A 200 µL pipette tip needs a barrier that lets air through and keeps droplets out of the pipette. It goes into a straight polypropylene seat, Ø3.6 ± 0.035, with a wall of about 0.4 mm. Take the seat's lower end as datum: the bore is straight for 4.8 mm above it, and below it a 45° cone narrows to Ø3.4. A funnel above the seat opens to Ø4.4, and the barrier arrives through it.

No air may pass round the side. Suction reaches 0.02 bar. It should take at least 5 N to shift the barrier, and the assembly machine can push with at most 45 N. Sample liquid doesn't normally touch it, but splashes of water or ethanol may. It is irradiated once and thrown away after use. We need 5 million a year, fed by machine.

Air has to pass through the whole part and none round it, so I make a porous plug that is larger than its seat. It is a foam of sintered ultra-high molecular weight polyethylene: water-repellent, and stiff enough to hold by friction. Powder is heated in a closed pocket until the grains fuse at their contacts.

The plug is Ø3.7, 0.1 mm over the seat. With ±0.035 mm on each part, the squeeze stays between 0.03 and 0.17 mm. Assuming a stiffness of 150 MPa, it takes about 22 N to move, and 7 to 38 N over the tolerances, inside both limits as assembled. Suction pulls with only 0.02 N.

At 3.5 mm long it ends 1.5 mm below the funnel. Chamfers of 0.25 mm at 45° lead it into the seat and match the cone it lands on. Both ends are alike, so the feeder needn't turn it.

The model, in CadQuery:

```python
"""Filter. Its lower end is at z = 0, which sits 0.2 mm below the seat's lower end."""

import cadquery as cq

FILTER_H = 3.5
SEAT_D = 3.6  # a straight seat, which ends in a ledge under the plug
FILTER_SQUEEZE = 0.1  # holds the plug and seals round it
FILTER_EDGE = 0.25  # lead-in at both ends
FILTER_D = SEAT_D + FILTER_SQUEEZE

plug = (
    cq.Workplane("XY")
    .circle(FILTER_D / 2)
    .extrude(FILTER_H)
    .edges("%CIRCLE")
    .chamfer(FILTER_EDGE)
)

result = plug
```
